- Holds a 15 g heat sink down on a processor. It is fitted by hand from above and removable with a small blade.
- Force on the chip: 15 to 50 N when new, 60 N at most while fitting.
- Datum: the chip's centre at the board's face.
- Chip: 27 × 27, its underside 0.45 up. Live solder balls fill the inner 25.6 × 25.6. No holes in the board.
- Sink base: underside at 2.3, top at 4.8. Notches in its two x sides span y = ±13.75; their walls slope from x = ±12.8 at the top to ±13.6 below.
- Sink pins: one field within ±11 both ways, with free lanes 2.3 wide along x = ±4.03. Further pins start at y = ±16.2, and 3.8 posts stand at (±16, ±16).
- A 30 g knock may lift the sink 0.7 at most.
- Near 100 °C for years; flame-retardant.
- 50,000 a year.

With no holes in the board, the only anchor is the package's own underside, a 0.7 mm rim beside live balls. That calls for an insulator: PA6-GF30 V0, moulded.

A frame with a 23 mm square opening drops round the middle pins. Two skirts carry four hooks, 0.25 mm thick, that bite 0.5 mm under the package. Their tips are 26 mm apart, and the sink's sloped notches spread each side by 0.6 mm on the way down. At 23 N in all, a hook sees 5.75 × 0.35 / (5.3 × 0.25² / 6) = 36 MPa at its root.

Four tapered fingers, 1.8 mm wide, run down the lanes almost to the centre. The length keeps them soft, so height errors change the force less. They are moulded 0.8 mm too low, for an estimated 23 N, to be tested. Creep will take much of it, so two end rails stop the sink after 0.5 mm of lift.

Windows in the frame let the mould reach the hooks from above without slides.

CAD program (CadQuery, mm):

```python
"""Sink clip."""

import cadquery as cq
from math import radians, tan

CHIP = 27
BALL_H = 0.45
CHIP_H = 3.1
PAD_T = 0.1
POCKET_DEPTH = 0.9
SINK_Z = CHIP_H + PAD_T - POCKET_DEPTH
BASE_T = 2.5
PIN_PITCH = 2.3
FIELD_COLUMNS = (0, 1, 2.5, 3.5, 4.5)
CLIP_W, CLIP_L, CLIP_H, CLIP_R, CLIP_EDGE_R, CLIP_DRAFT = 29.7, 27, 9.2, 2, 0.5, 0.5
OPENING_W, OPENING_L, DECK_T, RAIL_H, SKIRT_T = 23, 23, 2.1, 3.9, 1
SKIRT_X, DECK_Z = CLIP_W / 2 - SKIRT_T, CLIP_H - DECK_T
WINDOW_W, WINDOW_L, WINDOW_PITCH = 1.3, 6, 10
SHUT_OFF = 3  # the lean of faces where the mould's halves meet
HOOK_T, HOOK_BITE, HOOK_PLAY, HOOK_CHAMFER = 0.25, 0.5, 0.1, 0.1
HOOK_Z = BALL_H - HOOK_T
FINGER_X, FINGER_W = (FIELD_COLUMNS[1] + FIELD_COLUMNS[2]) / 2 * PIN_PITCH, 1.8
FINGER_TIP, FINGER_END, FINGER_FOOT, FINGER_R, FINGER_PRELOAD = 1.1, 0.9, 1, 1.2, 0.8


def finger_profile():
    """One spring finger of the clip, as (y, z): back from root to tip, then belly from tip to root."""
    foot = SINK_Z + BASE_T - FINGER_PRELOAD
    return [(OPENING_L / 2, CLIP_H), (FINGER_END, foot + FINGER_TIP), (FINGER_END, foot),
            (FINGER_END + FINGER_FOOT, foot), (OPENING_L / 2, DECK_Z)]


def hook_profile():
    """The inner face of a skirt under a window, as (x, z): down past the sink, in to the substrate's edge, and along the hook's top."""
    lean = (DECK_Z - SINK_Z) * tan(radians(CLIP_DRAFT))
    return [(SKIRT_X, DECK_Z), (SKIRT_X - lean, SINK_Z), (CHIP / 2 + HOOK_PLAY, BALL_H), (CHIP / 2 - HOOK_BITE, BALL_H)]


def drafted_slab(plane, width, angle):
    """A long slab across this plane, as wide as given at the parting and narrower above it by the draft angle."""
    bottom = width / 2 + DECK_Z * tan(radians(angle))
    top = width / 2 - DECK_T * tan(radians(angle))
    return (
        cq.Workplane(plane)
        .polyline([(-bottom, 0), (bottom, 0), (top, CLIP_H), (-top, CLIP_H)])
        .close()
        .extrude(CLIP_W, both=True)
    )


def under_windows(profile):
    """A prism of this (x, z) profile under each of the clip's four windows, with ends that lean in."""
    prism = (
        cq.Workplane("XZ")
        .polyline(profile)
        .close()
        .extrude(WINDOW_L / 2, both=True)
        .intersect(drafted_slab("YZ", WINDOW_L, -SHUT_OFF))
        .mirror("YZ", union=True)
    )
    return prism.translate((0, -WINDOW_PITCH / 2, 0)).union(prism.translate((0, WINDOW_PITCH / 2, 0)))


rail_y = (CLIP_L + OPENING_L) / 4
wall, tip = SKIRT_X + SKIRT_T / 2, CHIP / 2 - HOOK_BITE
hooks = under_windows([(wall, HOOK_Z), (wall, DECK_Z), *hook_profile(), (tip, HOOK_Z + HOOK_CHAMFER), (tip + HOOK_CHAMFER, HOOK_Z)])

# The frame, with an opening and four windows that widen upwards
outline = cq.Sketch().rect(CLIP_W, CLIP_L).vertices().fillet(CLIP_R)
spread = 2 * DECK_T * tan(radians(CLIP_DRAFT))
opening = (
    cq.Workplane("XY", origin=(0, 0, CLIP_H))
    .rect(OPENING_W + spread, OPENING_L + spread)
    .extrude(-DECK_T, taper=CLIP_DRAFT)
)
windows = (
    cq.Workplane("XY", origin=(0, 0, CLIP_H))
    .rarray(2 * SKIRT_X - WINDOW_W, WINDOW_PITCH, 2, 2)
    .rect(WINDOW_W + spread, WINDOW_L + spread)
    .extrude(-DECK_T, taper=CLIP_DRAFT)
)
clip = (
    cq.Workplane("XY", origin=(0, 0, DECK_Z))
    .placeSketch(outline)
    .extrude(DECK_T, taper=CLIP_DRAFT)
    .faces(">Z")
    .edges()
    .fillet(CLIP_EDGE_R)
    .cut(opening)
    .cut(windows)
)

# Two skirts hang from the frame, and two end rails that stop the sink from lifting
rails = (
    cq.Workplane("XY", origin=(0, 0, DECK_Z))
    .rarray(1, 2 * rail_y, 1, 2)
    .rect(CLIP_W - 2 * CLIP_R, (CLIP_L - OPENING_L) / 2)
    .extrude(DECK_T - RAIL_H, taper=CLIP_DRAFT)
)
skirts = (
    cq.Workplane("XY", origin=(0, 0, DECK_Z))
    .placeSketch(outline)
    .extrude(HOOK_Z - DECK_Z, taper=CLIP_DRAFT)
    .cut(drafted_slab("XZ", 2 * SKIRT_X, CLIP_DRAFT))
)

# A blunt hook under each window slides down the sink's waist and catches beneath the processor's substrate
clip = clip.union(rails).union(skirts).union(hooks)

# Four fingers, drawn free, press the sink's base down with about 23 N
fingers = (
    cq.Workplane("YZ")
    .polyline([(OPENING_L / 2 + 0.2, DECK_Z - 1.5), (rail_y, CLIP_H), *finger_profile()])
    .close()
    .extrude(FINGER_W, both=True)
    .edges(cq.selectors.NearestToPointSelector((0, *finger_profile()[-1])))
    .fillet(FINGER_R)
    .intersect(drafted_slab("XZ", FINGER_W, CLIP_DRAFT))
    .mirror("XZ", union=True)
)
for x in (-FINGER_X, FINGER_X):
    clip = clip.union(fingers.translate((x, 0, 0)))

result = clip
```
